A robot's body is a stack of four round decks on three columns. Each column is three posts, one above the other, and all nine must be the same piece.

- Decks stand 102 mm apart, face to face, with 8.4 mm holes for the posts.
- From the bottom up the decks are 6, 3, 3 and 6 mm thick.
- An M8 nut, 6.8 mm high, closes the column under the lowest deck.
- An M8 eye bolt with a 20 mm shank comes down through the top deck. The robot hangs on these eyes.
- The stack is built one deck at a time, with a spanner from the side.
- Load along a post: 500 N, either way.

The yearly need is 18.

One piece that serves all three levels needs a stud at its foot and a thread in its head. I turn it from 16 mm 6061 bar, 102 mm between its shoulders, which leaves a seat about 3.5 mm wide round each 8.4 mm hole.

The M8 stud is 14 mm long. Under the lowest deck that covers 6 mm of plate and the 6.8 mm nut; through a 3 mm deck it reaches 11 mm into the post below. The thread in the head is 16 mm deep, for the 14 mm of eye bolt left below the top deck.

A 6.2 mm neck, 2.5 mm long, ends the stud's thread inside even the thin decks, so the shoulder always seats. It is the weakest section: 500 N on 30 mm² is 17 MPa. Tightening loads it far more. At 6 N m the stud pulls about 6 / (0.2 × 0.008) = 3750 N, which is 124 MPa; with the 500 N and the twist from half the torque, the neck sees about 180 MPa, against a yield of 276 MPa for 6061-T6. The 25 N m usual for a steel M8 would pull some 15.6 kN, or 520 MPa, and tear the neck off. So the posts and the nuts under the lowest deck get 6 N m, with an open-ended torque spanner.

Two milled flats, 13 mm across and 14 mm long, take the spanner.

The model, in CadQuery:

```python
"""Post."""

import cadquery as cq

POST_L = 102
POST_D = 16
POST_STUD = 14
POST_FLATS, POST_FLAT_Z, POST_FLAT_L = 13, 70, 14
POST_HOLE_D, POST_HOLE_DEPTH, PITCH = 8, 16, 1.25

# threaded stud with its relief groove below the shoulder
stud = (
    cq.Workplane("XY", origin=(0, 0, -POST_STUD))
    .circle(4)
    .extrude(POST_STUD - 2.5)
    .faces("<Z")
    .chamfer(0.9)
    .union(cq.Workplane("XY", origin=(0, 0, -2.5)).circle(3.1).extrude(2.5))
)

# spanner flats
flats = (
    cq.Workplane("XY", origin=(0, 0, POST_FLAT_Z))
    .rarray(POST_FLATS + POST_D, 1, 2, 1)
    .box(POST_D, POST_D, POST_FLAT_L)
)

post = (
    cq.Workplane("XY")
    .circle(POST_D / 2)
    .extrude(POST_L)
    .faces("<Z or >Z")
    .chamfer(0.3)
    .union(stud)
    .cut(flats)
)

# tapped hole, with the tap drill running two pitches deeper
result = (
    post.faces(">Z")
    .workplane(origin=(0, 0, POST_L))
    .cboreHole(POST_HOLE_D - PITCH, POST_HOLE_D, POST_HOLE_DEPTH, POST_HOLE_DEPTH + 2 * PITCH)
)
```
